A portable flooring cutter has a table on two side rails. This piece closes the rails' rear ends. Datum in mm: x rearward from the rail ends, y from the middle, z from the ground.

- Rail ends: M6 threads at y ±168, z 13 and 29.5.
- Table top: underside at z 50, held here by M4 countersunk screws at x 6, y ±50. It ends at x 14.
- A plastic carrying cup stands against the front face, with M5 screws at y ±30, z 39. The tool, 9.7 kg, may hang from it.
- An M5 eye for the lever's hold-down chain sits at y 88, z 38 and is pulled with about 15 N.
- A knee may press 800 N on the middle of the table's rear edge.
- This piece may not touch the ground or reach beyond the table top. Only the eye's ring stands out past the top, to x 24.5.
- 4,000 a year, for wet and dusty sites.

All the fixings lie on one upright face or one level face, so an angle section does the job. It is extruded in 6063-T6, sawn to 350 mm, drilled and anodised.

The upright web is 3.5 mm thick and runs from z 3 to z 50. The upper flange reaches back to x 10.5, inside the table's edge. It is 6 mm thick, which gives the top's M4 screws a thread.

The flange points rearward, so the front face stays flat against the rails and the cup. The screw heads sit under it: an M5 head 8.5 mm across at z 39 ends at 43.25, just below the flange at 44.

With the knee at mid-span, 800 x 336 / 4 = 67 Nm. The section has a second moment of about 44,500 mm⁴ and 27.7 mm to its lower edge, so the stress is about 42 MPa. Clearance holes are 6.6 mm for M6 and 5.5 mm for M5.

The model, in OpenSCAD:

```openscad
// Rear frame.

$fn = 96;

CLEAR = [[4, 4.5], [5, 5.5], [6, 6.6], [8, 9], [12, 13.5]];  // clearance holes
SIDES = [-1, 1];  // near, far
TABLE_Z = 54;
TOP_T = 4;
FRAME_Z = TABLE_Z - TOP_T;
RAIL_X1 = 609;
RAIL_Y = 163;
RAIL_Z = 3;
FLANGE_T = 6;
RIB_R = 5;
PORT_ZS = [13, 29.5];
PORT_Y = RAIL_Y + RIB_R;
REAR_L = 350;
REAR_WEB = 3.5;
REAR_W = 10.5;
REAR_X = RAIL_X1 + 6;
REAR_YS = [-50, 50];
TRAY_YS = [-30, 30];
TRAY_Z = 39;
LEVER_Y = 88;
EYE_Z = 38;
REAR_HOLES = [
    for (s = SIDES, z = PORT_ZS) [s * PORT_Y, z, 6],
    for (y = TRAY_YS) [y, TRAY_Z, 5],
    [LEVER_Y, EYE_Z, 5]
];
FILLET = 0.5;
eps = 0.01;

module profile() {
    // rounds the outer corners and the inner one
    offset(r = -FILLET) offset(r = 2 * FILLET) offset(delta = -FILLET)
        polygon([
            [0, RAIL_Z],
            [REAR_WEB, RAIL_Z],
            [REAR_WEB, FRAME_Z - FLANGE_T],
            [REAR_W, FRAME_Z - FLANGE_T],
            [REAR_W, FRAME_Z],
            [0, FRAME_Z]
        ]);
}

module rear_frame() {
    difference() {
        rotate([90, 0, 0])
            linear_extrude(height = REAR_L, center = true)
                profile();

        for (h = REAR_HOLES)
            translate([-eps, h[0], h[1]])
                rotate([0, 90, 0])
                    cylinder(d = lookup(h[2], CLEAR), h = REAR_WEB + 2 * eps);

        for (y = REAR_YS)
            translate([REAR_X - RAIL_X1, y, FRAME_Z - FLANGE_T - eps])
                cylinder(d = 4, h = FLANGE_T + 2 * eps);
    }
}

rear_frame();
```
